Two resistor columns stand side by side and need joining in series at one end. Each column offers a flat terminal leaf, 30 mm wide and 3 mm thick, with an M8 bolt through an 8.4 mm hole. The bolts are parallel, 60 mm apart, and the leaves lie in one plane. The free ends of the leaves are 10 mm beyond the bolts.

Your part goes under both leaves, on the same bolts. It carries 64 A continuously, and a cable for the middle tap shares one of the bolts. The bolts leave up to 4 mm for it. Keep within 100 mm overall length and 15 mm either side of the bolts' line. The place is dusty and warm. We build 2,000 banks a year, with one of these in each.

Two bolts in one plane need only a flat bar. It measures 90 × 24 mm, with 3 mm corner radii and two 8.4 mm holes 60 mm apart. At 90 mm it ends flush with the outer edges of the two leaves.

Copper isn't needed. The narrowest section is beside a hole, (24 − 8.4) × 3 = 47 mm², and 64 A through that is 1.4 A/mm². Over so short a length the heat is small, so I use 3 mm DC01 sheet, zinc plated against the damp and dust.

At 2,000 a year a press tool would be slow to pay for itself. The outline is laser cut, then tumbled to take off the burr so that the faces lie flat on the leaves.

The part in FreeCAD (millimetres):

```python
"""Column link."""

import FreeCAD as App
import Part
from FreeCAD import Vector

ROD_X = 30
MICA_T = 1.5
BACKING_T = 1.5
LUG_T = MICA_T + BACKING_T                          # thickness of the leaves, and of the link
LUG_W = 30
LUG_R = 3
LUG_HOLE = 8.4
LINK_W = 24

# Joins the two columns' leaves and is the middle tap
length = 2 * ROD_X + LUG_W
link = Part.makeBox(length, LINK_W, LUG_T, Vector(-length / 2, -LINK_W / 2, 0))
corners = [e for e in link.Edges if abs(e.CenterOfMass.z - LUG_T / 2) < 1e-6]
link = link.makeFillet(LUG_R, corners)
for x in (-ROD_X, ROD_X):
    link = link.cut(Part.makeCylinder(LUG_HOLE / 2, LUG_T + 2, Vector(x, 0, -1)))

result = link
Part.show(result)
```
